The lower body of a robot's hygienic cover is a round drum, closed by two of these panels.

- Lower edge: joins a zip that runs round at a radius of 864. Take this as height 0.
- Upper edge: joins the rim of the cover's roof, also at a radius of 864, at height 400.
- Side edges: the two panels meet at opposite ends of one diameter.
- The cover is held at 5 mbar above the room.
- The robot's arm pushes the wall inward and outward as it swings; the wall must give way and come back.
- Food plant: foam, rinsing water and whey outside, with no fold or pocket that holds water.
- 400 a year.

With equal radii above and below, the wall can run straight from edge to edge. It then curves one way only and lies flat before it is joined. Each panel is a plain rectangle of π x 864 = 2,714 by 400, cut from the roll with no form to stretch it on. A bellied wall would need warm forming and gain nothing here.

The cloth is a knit coated with food-grade elastomer, 1 mm thick. The knit lets the arm push it aside, and the closed coating rinses clean. Air pressure pulls it round the drum with 500 Pa x 0.864 m = 432 N per metre of height, or 0.43 MPa in the cloth.

The panel has no openings. Its edges are welded to zip, roof and the other panel, so no needle holes let water in.

The part in CadQuery (millimetres):

```python
"""Drum panel. Heights run from the robot's mounting face, so the zip, the brief's height 0, lies at 640."""

import cadquery as cq

CLOTH = 1  # food-grade elastomer on a knit
RING_R = 864
DRUM_TOP = 1040
ZIP_Z = 640  # below all that the link arm sweeps

OUTER_R = RING_R + CLOTH  # cloth on the outside of the ring

result = (
    cq.Workplane("XY", origin=(0, 0, ZIP_Z))
    .moveTo(RING_R, 0)
    .lineTo(OUTER_R, 0)
    .threePointArc((0, OUTER_R), (-OUTER_R, 0))
    .lineTo(-RING_R, 0)
    .threePointArc((0, RING_R), (RING_R, 0))
    .close()
    .extrude(DRUM_TOP - ZIP_Z)
)
```
